Inside a welding robot's forearm drive, four wrist leads pass through a fast hollow shaft and must never touch it.
- Datum: front face of a 9 mm wall in the driven sleeve, on the axis. The wall has a 17.03 bore.
- The hollow shaft lies behind the wall. Its bore is 19 mm, it ends 104 from the datum, and it turns at up to 2,750 rpm.
- The sleeve turns at 55 rpm at most.
- Leads: two of 5 mm and two of 4 mm, side by side, free to twist. A grip that doesn't turn holds them behind the shaft, 130 from the datum; the sleeve turns 180 degrees each way.
- There is practically no load; grease may be present.
- Make 400 a year.

The leads stand still at their grip and turn fully with the sleeve only well beyond its wall, in the forearm, so they twist slowly in between. A guard that turns with the sleeve moves past them at 55 rpm at most: a plain tube glued into the sleeve's wall. The full 9 mm of the wall holds it, and nothing supports the far end.

The diameter is squeezed from both sides. At 17 outside it runs 1 clear of the shaft all round. The four leads, set on 3 mm offsets, reach 6.7 from the axis, so the bore must be at least 13.5. A 1 mm wall gives 15.

It is 108 long, so it stands 4 past the shaft's end and the leads can't catch the rotating edge. Aluminium tube in 6061 is stiff enough at this length, but sawing alone won't do. Drawn tube can be some 0.1 over or under its diameter: at 17.1 it won't enter the 17.03 bore, and at 16.9 it can lean 1.4 at the shaft's end and touch it. So the outside is turned to between 16.98 and 17.00, from 18 x 1.5 tube, which keeps the lean under 0.6. Tumbling then takes the burrs off the ends, which would cut the leads.

The model, in CadQuery:

```python
"""Cable guide. The tube lies along y; the brief's datum is at y = -118, and the shaft lies toward +y from it."""

import cadquery as cq

J4_OUT_Y = -109
J4_SHAFT_END = -14
SLEEVE_WALL = 9
GUIDE_D = 17

GUIDE_Y = (J4_OUT_Y - SLEEVE_WALL, J4_SHAFT_END + 4)

# The normal of XZ is -y, so the tube starts at its high end and runs toward the datum.
guide = (
    cq.Workplane("XZ", origin=(0, GUIDE_Y[1], 0))
    .circle(GUIDE_D / 2)
    .circle((GUIDE_D - 2) / 2)
    .extrude(GUIDE_Y[1] - GUIDE_Y[0])
)

result = guide
```
